Each finger of a prosthetic hand is bent by a hardened, polished steel worm. Needed is the toothed part at the finger's root, 240 a year, the same for all four fingers.

- Worm: single start, right-handed, module 0.6, pitch diameter 7.2 mm, its axis 12.6 mm behind the knuckle axis. Its thread is 0.2 mm thinner than standard.
- Travel: 90°, from 9° behind upright in the long fingers.
- The part sits between two steel side plates, with at most 3.6 mm between them, and turns with them on two 4.2 mm bushes.
- A 2 mm brass pin, 5.1 mm from the axis, joins it to the plates and shears at 7 N m.
- A fixed 2 mm pin crosses the finger's root 2.6 mm behind and 3.7 mm above the axis. It must also stop the finger at both ends.
- Torque: 0.42 N m rated, 1.1 N m peak, 7 N m in a knock.

The centre distance leaves a pitch radius of 9 mm, which is 30 teeth of module 0.6. Only 90° of travel is used, so a sector of 156° is enough and leaves 33° spare at each end.

Bronze runs well against polished steel. The blank is laser-cut from hard-rolled phosphor bronze, 3.42 mm thick, reamed, and hobbed on its bore. At 7 N m the teeth see 7 / 0.009 = 780 N. They are therefore 0.2 mm thicker than standard, using the room that the thin worm thread leaves, and the hob is fed straight in to cut a throat. The teeth then wrap the worm and bear along lines instead of points.

A curved window, 2.38 mm wide, lets the fixed pin through, and its two ends are the finger's stops. It leaves 1.2 mm of metal to the hub bore. The shear pin is pressed into a hole of 1.98 mm. A finger that opens further can use the same sector, pinned further round.

The part in build123d (millimetres):

```python
"""Knuckle sector, lying flat: z is the knuckle axis, and in an upright long finger x points behind it and y up."""

from math import acos, atan2, cos, degrees, hypot, pi, radians, sin, sqrt, tan
from build123d import *

ADD, CUT, KEEP = Mode.ADD, Mode.SUBTRACT, Mode.INTERSECT
Z = Vector(0, 0, 1)
SIDES = (-1, 1)
PIN_D = 2
PRESS = 0.02
PUSH = 0.01
MODULE, PRESSURE_ANGLE, BACKLASH = 0.6, 20, 0.05
WORM_PD = 7.2
FINGER_TEETH = 30
TOOTH_GAIN = 0.2  # the bronze teeth are so much thicker, and the steel thread thinner
THROAT_W, WHEEL_RIM = 3.42, 0.7  # beside its throat a wheel stands so far over its pitch circle
LEAD = pi * MODULE
OPEN = {"long": (-9, 3), "short": (-22, 19)}  # knuckle and middle joint, fully open
FINGER_TRAVEL = 90
ANCHOR = (2.6, 3.7)
SECTOR_T = 3.42
SECTOR_SPAN = (-114, 42)
WINDOW_W = 2.381
HUB_D = 4.2
SHEAR_PIN_R = 5.1
SHEAR_PIN_ANGLE = 120
SPAR_ROOT = 5.6


def polar(r, angle):
    return (r * cos(radians(angle)), r * sin(radians(angle)))


def turned(point, angle, about=(0, 0)):
    """A point of the plane turned anticlockwise, and then measured from another origin."""
    u, v = polar(hypot(*point), degrees(atan2(point[1], point[0])) + angle)
    return (u + about[0], v + about[1])


def bearing(a, b):
    return degrees(atan2(b[1] - a[1], b[0] - a[0]))


SHEAR_PIN = polar(SHEAR_PIN_R, SHEAR_PIN_ANGLE)


def outline(corners):
    """A closed sketch through (u, v) or (u, v, corner radius)."""
    runs = []
    for before, corner, after in zip(corners[-1:] + corners[:-1], corners, corners[1:] + corners[:1]):
        at = Vector(corner[:2])
        if len(corner) == 2:
            runs.append([at])
            continue
        a, b = ((Vector(p[:2]) - at).normalized() for p in (before, after))
        half, r = acos(a.dot(b)) / 2, corner[2]
        runs.append([at + a * (r / tan(half)), at + (a + b).normalized() * (r / sin(half) - r), at + b * (r / tan(half))])
    with BuildSketch() as sketch:
        with BuildLine():
            for run, following in zip(runs, runs[1:] + runs[:1]):
                if len(run) == 3:
                    ThreePointArc(*run)
                Line(run[-1], following[0])
        make_face()
    return sketch.sketch.face()


def arc_slot(radius, start, end, width):
    """A slot round the origin, between the angles of its ends' centres."""
    with BuildSketch() as arc:
        SlotArc(Edge.make_three_point_arc(*(polar(radius, angle) for angle in (start, (start + end) / 2, end))), width)
    return arc.sketch.face()


def stop_window(pin, travel, width, pin_d):
    """(radius, start, end, width) of the slot whose ends stop a pin that is turned through the travel."""
    radius, angle = hypot(*pin), bearing((0, 0), pin)
    play = degrees((width - pin_d) / 2 / radius)
    return (radius, angle + min(travel) + play, angle + max(travel) - play, width)


def along_z(sketch, z0, z1, mode=ADD):
    extrude(Plane.XY.offset(z0) * sketch, z1 - z0, dir=Z, mode=mode)


def boss(at, way, d, length, mode=ADD, place=Location()):
    add(place * Solid.make_cylinder(d / 2, length, Plane(origin=at, z_dir=way)), mode=mode)


def bore(at, way, d, length, place=Location()):
    boss(at, way, d, length, CUT, place)


def worm_gap(r):
    """Width of the worm's groove at radius r."""
    return LEAD / 2 + TOOTH_GAIN + BACKLASH / 2 + 2 * (r - WORM_PD / 2) * tan(radians(PRESSURE_ANGLE))


def hob_reach(h):
    """How far a hob of the worm's size reaches from its axis, h beside the wheel's middle plane."""
    return sqrt((WORM_PD / 2 + 1.25 * MODULE) ** 2 - h**2)


def tooth_gap(teeth, h):
    """The section that the worm's thread sweeps out of its wheel, h beside the middle plane."""
    pitch_r, worm_r = MODULE * teeth / 2, WORM_PD / 2

    def touching(u, side):
        r = hypot(u, h)
        along = MODULE / 2 * atan2(h, u) + side * (LEAD - worm_gap(r) + 1.5 * BACKLASH) / 2
        contact = (u - worm_r) / (MODULE / 2 * h / r**2 + side * tan(radians(PRESSURE_ANGLE)) * u / r)
        return turned((pitch_r + worm_r - u, contact), degrees((along - contact) / pitch_r))

    deep, shallow = sqrt((worm_r + MODULE) ** 2 - h**2), worm_r - WHEEL_RIM
    flanks = [[touching(u, side) for u in (deep, (deep + shallow) / 2, shallow)] for side in SIDES]
    first, last = (bearing((0, 0), flank[0]) for flank in flanks)
    roots = [polar(pitch_r + worm_r - hob_reach(h), first + share * (last - first)) for share in (0.15, 0.85)]
    with BuildSketch() as gap:
        with BuildLine():
            Polyline(flanks[0][0], *roots, flanks[1][0])
            ThreePointArc(*flanks[1])
            Line(flanks[1][2], flanks[0][2])
            ThreePointArc(*flanks[0][::-1])
        make_face()
    return Pos(0, 0, h) * gap.sketch.face()


def throated_teeth(teeth, middle, width, span):
    """Cuts a wheel's throat and its right-handed gaps, which wrap the worm and bear on it along lines."""
    sections, run_on = [tooth_gap(teeth, k * (THROAT_W + 0.1) / 4) for k in range(-2, 3)], (width - THROAT_W) / 2
    with BuildPart() as gap:
        loft(sections)
        for side, edge in zip(SIDES, sections[::4]) if run_on else ():
            loft([edge, Pos(0, 0, side * run_on) * Rot(0, 0, side * degrees(2 * run_on / (WORM_PD * teeth))) * edge])
    add(Pos(0, 0, middle) * Solid.make_torus((WORM_PD + MODULE * teeth) / 2, WORM_PD / 2 - MODULE), mode=CUT)
    angles = [360 * (k + 0.5) / teeth - 180 for k in range(teeth)]
    add([Pos(0, 0, middle) * Rot(0, 0, angle) * gap.part for angle in angles if span[0] <= angle <= span[1]], mode=CUT)


def sector_blank():
    tip = MODULE * FINGER_TEETH / 2 + WHEEL_RIM
    with BuildSketch() as blank:
        add(outline([(0, 0), *(polar(3 * tip, a) for a in (SECTOR_SPAN[0], sum(SECTOR_SPAN) / 2, SECTOR_SPAN[1]))]))
        Circle(tip, mode=KEEP)
        add(outline([(0, -7), (7, 0), (7, 4.2), (1.4, 7.9, 4), (-SPAR_ROOT, 7, 3), (-4.4, -2, 4)]))
    return blank.sketch.face()


def sector_window():
    """The anchor pin runs here and stops the finger at both ends; the controller takes its zero at the open one."""
    return stop_window(ANCHOR, (-OPEN["long"][0], -OPEN["long"][0] - FINGER_TRAVEL), WINDOW_W, PIN_D)


with BuildPart() as sector:
    along_z(sector_blank(), 0, SECTOR_T)
    throated_teeth(FINGER_TEETH, SECTOR_T / 2, SECTOR_T, SECTOR_SPAN)
    bore((0, 0, 0), Z, HUB_D + PUSH, SECTOR_T)
    bore((*SHEAR_PIN, 0), Z, PIN_D - PRESS, SECTOR_T)
    along_z(arc_slot(*sector_window()), 0, SECTOR_T, CUT)

result = sector.part
```
